- Lets the cook draw a drip tray from under a control panel.
- Fixes to the tray's upright front wall: a face 258 mm wide and 14 mm high, flat except for the lowest 2 mm, which bends into the tray's floor.
- The panel above is 318 mm wide, and its underside is 1 mm above the tray's top edge. The pull must slide out below it.
- The counter's opening ends 34 mm below the tray's top. Knobs above stand 60 mm in front of the tray wall; don't reach past them.
- Allow 50 N for a tray stuck with grease.
- In full view, outdoors, touched with bare fingers.
- 2,000 needed each year.

With 1 mm of room above, fingers can only come from below. The pull is therefore a hooked strip: a flange against the tray, a top that runs 29 mm forward level with the tray's edge, and a lip that drops about 14 mm. The mouth between flange and lip is about 34 mm wide.

It is folded from 1 mm 304 sheet and brushed like the rest of the front. The flange has about 11 mm of flat height, 10 mm of it against the flat of the tray's wall, for spot welds. The front bend has an inside radius of 10 mm, which is comfortable to hook and needs a radius tool.

At the lip's lower edge, where the fingers hook in, a bare 1 mm sheared edge with square corners could cut. All the pull's free edges are therefore rounded to 0.3 mm, on the flat blank before it is folded, and the lip's two lower corners to 3 mm. The flange's two lower corners stick out 29 mm past the tray on each side, so they get 3 mm too.

A 50 N pull about 10 mm down the lip, spread over 100 mm of width, bends the top at about 30 MPa. At 316 mm the strip runs almost the full width of the panel.

CAD program (FreeCAD, mm):

```python
"""Tray pull. y = 0 is the front of the tray's wall, and -y points to the cook.

z = 0 is 1 mm below the tray's underside, so the tray's top edge is at z = 15.
"""

import math

import FreeCAD as App
import Part
from FreeCAD import Vector

T, BEND_R = 1, 1
FOLD = T + BEND_R
TRAY_H = 14
PULL_W, PULL_TOP, PULL_REACH, PULL_R = 316, 29, 36, 10
EDGE_R, CORNER_R = 0.3, 3  # for bare fingers

top = T + TRAY_H
lip_z = 0.5
lean = math.atan2(PULL_REACH - PULL_TOP, top - lip_z)  # front lip, from the vertical
inner_y = -PULL_TOP + T * math.tan((math.pi / 2 - lean) / 2)


def fillet_nearest(shape, point, radius):
    """Fillet the edge whose middle is nearest to the point."""
    edge = min(shape.Edges, key=lambda e: e.CenterOfMass.distanceToPoint(point))
    return shape.makeFillet(radius, [edge])


# The bent sheet with sharp corners
profile = [
    (0, FOLD),
    (0, top),
    (-PULL_TOP, top),
    (-PULL_REACH, lip_z),
    (-PULL_REACH + T * math.cos(lean), lip_z - T * math.sin(lean)),
    (inner_y, top - T),
    (-T, top - T),
    (-T, FOLD),
]
points = [Vector(-PULL_W / 2, y, z) for y, z in profile]
pull = Part.Face(Part.makePolygon(points + points[:1])).extrude(Vector(PULL_W, 0, 0))

# Bends, the inside of each before its outside
for y, z, radius in [
    (-T, top - T, BEND_R),
    (0, top, FOLD),
    (inner_y, top - T, PULL_R),
    (-PULL_TOP, top, PULL_R + T),
]:
    pull = fillet_nearest(pull, Vector(0, y, z), radius)

# Lower corners of lip and flange
for x in (-PULL_W / 2, PULL_W / 2):
    for y, z in [(-PULL_REACH, lip_z), (0, FOLD)]:
        pull = fillet_nearest(pull, Vector(x, y, z), CORNER_R)

# Free edges, outside and inside: each is now one smooth loop, and the fillet follows it all round
for y, z in [
    (-PULL_REACH, lip_z),
    (-PULL_REACH + T * math.cos(lean), lip_z - T * math.sin(lean)),
]:
    pull = fillet_nearest(pull, Vector(0, y, z), EDGE_R)

result = pull
Part.show(result)
```
